A delivery robot must notice when its leading end touches a person or a wall. A ribbon switch on the nose shell does the sensing. This part covers the switch and passes the touch on.

Requirements, in mm, with y from the robot's middle and z from the floor:
- Nose shell: bowed in plan, 4 further back at y ±80 than at the middle, and leaning back 2 between z 50 and z 100. Smooth, no holes to use.
- Switch: 136 long, 10 high, centred at y 0, z 71; its face stands 1.35 off the shell.
- Neighbours: similar strips begin on the lines from (±73,58) to (±89,84). The shell's lower seam is at z 55, a styling crease at z 97.
- A light touch near the middle height, anywhere along the switch, must close it. Cushioning a collision is not asked.
- Indoor use, frequent wiping.
- Yearly need: 800.

The strip has to give under a light touch and spring back, so it is moulded in TPU and made hollow.

Its crown stands 4.5 mm off the shell and is 1 mm thick. Thin sloping webs join it to two rims, one above and one below the switch. Only these rims are bonded to the shell, with 0.15 mm tape, so the crown stays free to move.

A rib about 2 mm wide runs along the inside of the crown and ends 1.35 mm off the shell, exactly on the switch's face. A push on the crown therefore goes straight into the switch with no free travel. The 1 mm end walls are kept off the shell by the same distance, so they do not prop up the ends.

The strip runs from z 58 to 84, centred on the switch. Its slanted ends leave about 6 mm to the neighbouring strips.

The model, in CadQuery:

```python
"""Bumper. Hollow, and bonded by its two rims only. Its crown gives on thin webs, and a rib under it presses the switch"""

import math
import cadquery as cq

DRAFT = 1
TAPE = 0.15  # adhesive film under bonded covers
SLOT_Z = 224
NOSE_PLAN = [(-281, 0), (-277, 80), (-258, 152), (-214, 207), (-135, 232), (-30, 236), (110, 231)]
NOSE_LEAN = [(50, 0), (100, 2), (150, 6), (SLOT_Z, 14)]  # z, and how far the wall has come in
BUMPER = [(-66, 58, 4), (66, 58, 4), (82, 84, 4), (-82, 84, 4)]
BUMPER_T, BUMPER_RIM, BUMPER_WEB = 4.5, 1.6, 1  # its crown, its rims, and the webs between them
RIBBON_T = 1.2
BUMPER_Z = 71


def tan(degrees):
    return math.tan(math.radians(degrees))


def blend(rows, at):
    """The row at this place, on curves through the given rows that never overshoot them."""
    rates = [[(v - u) / (b[0] - a[0]) for u, v in zip(a[1:], b[1:])] for a, b in zip(rows, rows[1:])]
    slopes = [rates[0], *([2 * p * q / (p + q) if p * q > 0 else 0 for p, q in zip(a, b)] for a, b in zip(rates, rates[1:])), rates[-1]]
    k = max(0, min(sum(at >= row[0] for row in rows) - 1, len(rows) - 2))
    step = rows[k + 1][0] - rows[k][0]
    t = (at - rows[k][0]) / step
    return [(1 - t) ** 2 * ((1 + 2 * t) * a + t * step * p) + t * t * ((3 - 2 * t) * b + (t - 1) * step * q)
            for a, b, p, q in zip(rows[k][1:], rows[k + 1][1:], slopes[k], slopes[k + 1])]


def stations(rows, count):
    return [rows[0][0] + (rows[-1][0] - rows[0][0]) * k / (count - 1) for k in range(count)]


def fair_curve(points, z, inset, count):
    """A smooth level curve through the points, moved to its right by inset."""
    line = cq.Edge.makeSpline([cq.Vector(x, y, z) for x, y in points])
    spots = [line.positionAt(k / count) + line.tangentAt(k / count).cross(cq.Vector(0, 0, 1)) * inset
             for k in range(count + 1)]
    return cq.Edge.makeSpline(spots, parameters=list(range(count + 1)))


def nose_plan(z, inset):
    edge = fair_curve([(x, -y) for x, y in NOSE_PLAN[:0:-1]] + NOSE_PLAN, z, inset, 28)
    return cq.Wire.assembleEdges([edge, cq.Edge.makeLine(edge.endPoint(), edge.startPoint())])


def nose(inset=0):
    """The nose shell's outer form as a solid, its skin moved inward by inset."""
    levels = stations([NOSE_LEAN[0], (SLOT_Z - inset,)], 5)
    return cq.Workplane(obj=cq.Solid.makeLoft([nose_plan(z, inset + blend(NOSE_LEAN, z)[0]) for z in levels]))


def nose_band(*rows):
    """A ruled body through plans of the base, each given as (z, inset)."""
    return cq.Workplane(obj=cq.Solid.makeLoft([nose_plan(z, inset) for z, inset in rows], True))


def front_view(corners, inset=0, draft=0):
    """A trapezoid seen from the front, carried through the nose. It has its size at x = -275."""
    (_, low, radius), (foot, _, _), (head, high, _), _ = corners
    slope = (head - foot) / (high - low)
    start, end = -300, -215

    def outline(x):
        inward = inset - (x + 275) * tan(draft)
        v0, v1 = low + inward, high - inward
        u0, u1 = [foot + slope * (v - low) - inward * math.hypot(1, slope) for v in (v0, v1)]
        return (
            cq.Sketch()
            .polygon([(-u0, v0), (u0, v0), (u1, v1), (-u1, v1), (-u0, v0)])
            .vertices()
            .fillet(radius - inward)
        )

    return (
        cq.Workplane("YZ", origin=(start, 0, 0))
        .placeSketch(outline(start), outline(end).moved(cq.Location((0, 0, end - start))))
        .loft(ruled=True)
    )


def bumper_band(*half):
    """A section carried round the nose, as (distance from the bumper's middle, height over the shell) from its edge inward."""
    rows = [(BUMPER_Z - dz, high) for dz, high in half] + [(BUMPER_Z + dz, high) for dz, high in half[::-1]]
    return nose_band(*((z, blend(NOSE_LEAN, z)[0] - high) for z, high in rows))


rib, roof = TAPE + RIBBON_T, BUMPER_T - BUMPER_WEB

strip = front_view(BUMPER, draft=DRAFT).intersect(
    bumper_band((15, BUMPER_RIM), (11.5, BUMPER_RIM + 0.2), (3.5, BUMPER_T))
)
hollow = bumper_band((10.6, -1), (10.4, rib - 0.2), (3.4, roof), (1.3, roof), (0.9, rib - 0.5))
strip = strip.cut(hollow.intersect(front_view(BUMPER, BUMPER_WEB, DRAFT)))

# rib and end walls stand off the shell by the switch's thickness
standoff = cq.Workplane(origin=(-257.5, 0, BUMPER_Z)).box(85, 360, 20)
strip = strip.cut(nose(-rib).intersect(standoff))
strip = strip.cut(nose(-TAPE))

result = strip
```
